Each end of our servo rotor needs a closing piece that also gives the balancing machine something to work on. It sits on a ground shaft seat of 48.00 mm, against the end of a steel core with ferrite magnets round it. The magnets reach from 83 to 104.6 mm diameter. A glass bandage of 104.6 mm inside diameter runs on over the piece and is glued to it. There is 8 mm of axial room. The rotor turns at 3,000 rpm and reaches 100 °C; the piece must stay tight on the shaft without a fastener. The rotor's key causes 300 g·mm of unbalance, half of it to be corrected at each end, plus the usual scatter. We need 6,000 a year.

The piece covers the magnets' ends, so steel would short their flux. Aluminium doesn't, and it drills quickly. A plain disc of 6.35 mm sheet is enough: three flat-bottomed 12 mm holes side by side, 5 mm deep at 44 mm radius, would take away 1.5 g each, about 190 g·mm together, against the 150 needed. A common drill has a point 3.6 mm long, and 5 mm of full diameter would take it through into the magnets. Stopped with its tip at 5 mm, it takes away only half as much, so it needs six holes side by side, about 180 g·mm together.

At 6,000 a year a blanking die pays. The outside is 104.5 mm, just inside the bandage. A blanked edge this thick is partly torn and tapered, so the bore is turned afterwards.

The bore is 47.91 mm, 0.09 mm under the shaft. Aluminium outgrows steel by about 0.045 mm on this diameter over 80 K, so half the grip is left at 100 °C. A 0.5 mm chamfer on one side leads it onto the seat.

CAD program (build123d, mm):

```python
"""Balancing plate."""

import math
from build123d import *

EDGE = 0.5  # lead-in chamfers
PLATE_T, PLATE_D, PLATE_BORE = 6.35, 104.5, 47.91  # shrunk on, and tied to the core by the bandage
ON_BASE = (Align.CENTER, Align.CENTER, Align.MIN)


def tan(angle):
    return math.tan(math.radians(angle))


def register(d, face, depth, inner_r, way=-1, lead=0.8, angle=45):
    """A bore with a lead-in and a floor, from its mouth inward."""
    return [(d / 2 + lead * tan(angle), face), (d / 2, face + way * lead), (d / 2, face + way * depth), (inner_r, face + way * depth)]


def outline(points, plane=Plane.XY):
    """A closed outline; a third number rounds that corner."""
    with BuildSketch(plane) as sketch:
        Polygon(*[p[:2] for p in points], align=None)
        for x, y, radius in (p for p in points if len(p) == 3):
            fillet(sketch.vertices().sort_by_distance((x, y, 0))[0], radius)
    return sketch.sketch


def revolved(points, mode=Mode.ADD):
    revolve(outline(points, Plane.XZ), Axis.Z, mode=mode)


def bore_out(contour):
    """Takes away what lies between a contour and the axis."""
    ends = [(0, z) for r, z in (contour[-1], contour[0]) if r]
    revolved([*contour, *ends], Mode.SUBTRACT)


with BuildPart() as plate:
    Cylinder(PLATE_D / 2, PLATE_T, align=ON_BASE)
    bore_out(register(PLATE_BORE, 0, PLATE_T, 0, 1, EDGE))

result = plate.part
```
